Between the cast housing and the domed cap of a robot's wrist joint goes a visible ring that carries the cap and presses a foam seal, at IP54; there are three on each arm, 3,000 a year. Heights are along the joint's axis from where its side port crosses: the housing, 86 mm outside and 80 mm inside, ends on a plane that rises from 7 mm opposite the port to 46 mm over it, and the cap, with a 2 mm wall, starts on a plane that rises from 17 to 49 mm. The foam lies on the housing from radius 39.2 to 42.2 mm and must be squeezed from 2 mm to 1.3 mm and kept out of sight, while a plate and a circuit board of 39 mm radius stand inside.

The two slanted planes make a wedge: about 10 mm high opposite the port and 3 mm over it. Injection-moulded PC-ABS gives this shape a finished surface straight from the tool, and the outside has 0.6° of draft so that it leaves the tool cleanly.

The wall is 3.4 mm thick. Its outer part is a ledge for the cap, and its inner 1 mm rises 2 mm further as a lip. The lip stands 0.4 mm inside the cap's wall, so it centres the cap while they are bonded.

Underneath, a step 1.3 mm above the housing sets the foam's squeeze. A 0.8 mm skirt hangs down outside it and hides the foam. It ends 0.4 mm short of the housing, so the force goes into the seal and not into the skirt. The inside still clears the plate and the board.

The model, in OpenSCAD:

```openscad
// Small trim.

$fn = 240;
eps = 0.01;

DRAFT = tan(0.6);
SKIRT_T = 0.8;    // the rim of a moulding that hides its gasket
SKIRT_GAP = 0.4;  // the seam that it leaves
GASKET_T = 2;

// Foam is fitted at two thirds of its thickness, and drawn at all of it.
function squeezed(t) = round(t * 2 / 3 * 10) / 10;

TRIM_LIP = [1, 2, 0.4];  // thick, high, play

// z runs from the output toward the cap; the side port crosses at z = 0 and points along +x.
r = 43;
crown = 60;
rim = [7, 46];     // the trim's lower edge, opposite the port and over it
skirt = [17, 49];  // its upper edge
cap_t = 2;

// The plane of a trim's edge, which rises toward the port.
module slant(edge) {
    translate([0, 0, (edge[0] + edge[1]) / 2])
        rotate([0, -atan((edge[1] - edge[0]) / (2 * r)), 0])
            children();
}

// All that lies below an edge's plane, raised by lift.
module below(edge, lift = 0) {
    size = 4 * r;
    slant(edge)
        translate([-size / 2, -size / 2, lift - size])
            cube(size);
}

// Trim and cap share one drafted outside.
function cover_r(z) = r + ((rim[0] + rim[1]) / 2 - z) * DRAFT;

module drafted(inset, z0, z1) {
    translate([0, 0, z0])
        cylinder(h = z1 - z0, r1 = cover_r(z0) - inset, r2 = cover_r(z1) - inset);
}

module trim_skin() {
    intersection() {
        drafted(0, rim[0] - 5, crown);
        below(skirt);
    }
    // the lip that centres the cap, which sits on the ledge outside it
    intersection() {
        drafted(cap_t + TRIM_LIP[2], rim[0] - 5, crown);
        below(skirt, TRIM_LIP[1]);
    }
}

module trim_room() {
    // the gasket's rebate
    intersection() {
        drafted(SKIRT_T, rim[0] - 6, crown);
        below(rim, squeezed(GASKET_T));
    }
    intersection() {
        drafted(cap_t + TRIM_LIP[2] + TRIM_LIP[0], rim[0] - 6, crown);
        below(skirt, TRIM_LIP[1] + eps);
    }
}

difference() {
    trim_skin();
    trim_room();
    below(rim, SKIRT_GAP);
}
```
